A left leg brace needs a closure across the front of the upper thigh that a seated person can open by hand. It is fixed to the inner upright, a 20 mm wide bar, by two 4 mm rivets 26 mm apart, centred 216 mm above the knee. On the outer upright, centred at 247 mm, a band of hook tape 44 mm wide is already riveted. It runs round the front of the thigh, 66 mm ahead of the middle of the uprights, slopes down on its way to 216 mm above the knee, and ends 15 degrees before the inner side. The outer faces of both uprights are 71 mm from the middle of the leg. When the knee drive bends the leg, each end is pulled with about 90 N. Yearly need: 20.

Hook tape already covers the front, so the strap is loop webbing that closes on all of it. That overlap is about 210 by 44 mm. At 90 N the shear is only 0.01 MPa, and the strap can be set tighter or looser anywhere along it.

The strap is 2 mm thick and 46 mm wide, 1 mm wider than the hooks on each side, so that they do not scratch. Its course round the thigh is about 280 mm long.

The fixed end is 31 mm lower than the free one. The strap is cut to slope across the front but runs level over both uprights, which keeps the 4.2 mm rivet holes upright on the bar. Width and slope together take 46 + 31 = 77 mm, so it is cut from loop webbing at least 80 mm wide. The holes sit 24 mm from the end. The free end passes the middle of the outer upright by the same amount and gives the fingers a tab. Both ends are rounded, so no corner lifts.

The part in FreeCAD (millimetres):

```python
"""Left thigh strap. The origin lies midway between the uprights, 247 mm above the knee; -X is forward, -Y the outer side and Z up."""

import math
import FreeCAD as App
import Part
from FreeCAD import Vector

KNEE_HALF = 51  # from the middle of the knee to either knee joint
RIVET_HOLE = 4.2
BAR_W, BAR_T = 20, 5
TAB_T = 10
CHANNEL_FLOOR = TAB_T - BAR_T
BAR_HALF = KNEE_HALF + CHANNEL_FLOOR  # to the inner face of an upright at the knee
THIGH_FLARE = 10
TOP_HALF = BAR_HALF + THIGH_FLARE
RIVET_PITCH = 26
TOP_OUTER_AT = 247
TOP_INNER_AT = 216
STRAP_T, STRAP_W, STRAP_END = 2, 46, 24
THIGH_STRAP_DEPTH = 68

# The middle line runs from the outer upright round the front of the leg to the inner one.
outer = TOP_HALF + BAR_T + 1.5 * STRAP_T
inner = TOP_HALF + BAR_T + STRAP_T / 2
radius = THIGH_STRAP_DEPTH - BAR_W / 2 - STRAP_T / 2
end = BAR_W / 2 + STRAP_END
bend = radius * math.pi / 2
front = outer + inner - 2 * radius
marks = [0, end, end + bend, end + bend + front, end + 2 * bend + front, 2 * end + 2 * bend + front]
length = marks[-1]
TOP_DROP = TOP_INNER_AT - TOP_OUTER_AT


def at(distance, out=0, height=0):
    """The point so far along the middle line and so far out from the leg. It runs on past both ends."""
    if distance <= marks[1]:
        point, turn = Vector(STRAP_END - distance, -outer, 0), 0
    elif distance <= marks[2]:
        turn = (distance - marks[1]) / radius
        point = Vector(-BAR_W / 2 - radius * math.sin(turn), -outer + radius - radius * math.cos(turn), 0)
    elif distance <= marks[3]:
        turn = math.pi / 2
        point = Vector(-BAR_W / 2 - radius, -outer + radius + distance - marks[2], 0)
    elif distance <= marks[4]:
        turn = math.pi / 2 + (distance - marks[3]) / radius
        point = Vector(-BAR_W / 2 - radius * math.sin(turn), inner - radius - radius * math.cos(turn), 0)
    else:
        point, turn = Vector(-BAR_W / 2 + distance - marks[4], inner, 0), math.pi
    return point + Vector(-math.sin(turn), -math.cos(turn), 0) * out + Vector(0, 0, height)


def section(thickness, height):
    """The strip seen on edge."""
    first, last = [Part.makeLine(at(m, -thickness / 2, height), at(m, thickness / 2, height)) for m in (0, length)]
    sides = []
    for out in (thickness / 2, -thickness / 2):
        side = []
        for i, (a, b) in enumerate(zip(marks, marks[1:])):
            p, q, r = (at(m, out, height) for m in (a, (a + b) / 2, b))
            side.append(Part.Arc(p, q, r).toShape() if i in (1, 3) else Part.makeLine(p, r))
        sides.append(side)
    return Part.Face(Part.Wire([first] + sides[0] + [last] + sides[1][::-1]))


def eased(pairs, x):
    """A smooth curve that is level at each pair."""
    for (x0, y0), (x1, y1) in zip(pairs, pairs[1:]):
        if x <= x1:
            return y0 + (y1 - y0) * (1 - math.cos(math.pi * max(x - x0, 0) / (x1 - x0))) / 2
    return pairs[-1][1]


def slant(heights, width, count=41):
    """The room between the edges of a strip whose middle passes through these (distance, height) pairs."""
    wires = []
    for k in range(count):
        d = -2 + (length + 4) * k / (count - 1)
        low, high = eased(heights, d) - width / 2, eased(heights, d) + width / 2
        corners = [at(d, -4, low), at(d, 4, low), at(d, 4, high), at(d, -4, high)]
        wires.append(Part.makePolygon(corners + corners[:1]))
    return Part.makeLoft(wires, True, False, False, 8)


def round_end(y, height):
    """What is trimmed from an end of a strap."""
    middle = STRAP_END - STRAP_W / 2
    waste = Part.makeBox(STRAP_W - 12, 2 * STRAP_T, STRAP_W + 6,
                         Vector(middle + 6, y - STRAP_T, height - STRAP_W / 2 - 3))
    return waste.cut(Part.makeCylinder(STRAP_W / 2 + 1.5, 2 * STRAP_T,
                                       Vector(middle - 2, y - STRAP_T, height), Vector(0, 1, 0)))


THIGH_STRAP_HEIGHTS = (marks[1], 0), (marks[-2], TOP_DROP)

strap = section(STRAP_T, -2 * STRAP_W).extrude(Vector(0, 0, 4 * STRAP_W))
strap = strap.common(slant(THIGH_STRAP_HEIGHTS, STRAP_W))
for y, height in ((-outer, 0), (inner, TOP_DROP)):
    strap = strap.cut(round_end(y, height))

# rivet holes
for z in (TOP_DROP - RIVET_PITCH / 2, TOP_DROP + RIVET_PITCH / 2):
    strap = strap.cut(Part.makeCylinder(RIVET_HOLE / 2, 2 * STRAP_T, Vector(0, inner - STRAP_T, z), Vector(0, 1, 0)))

result = strap.removeSplitter()
Part.show(result)
```
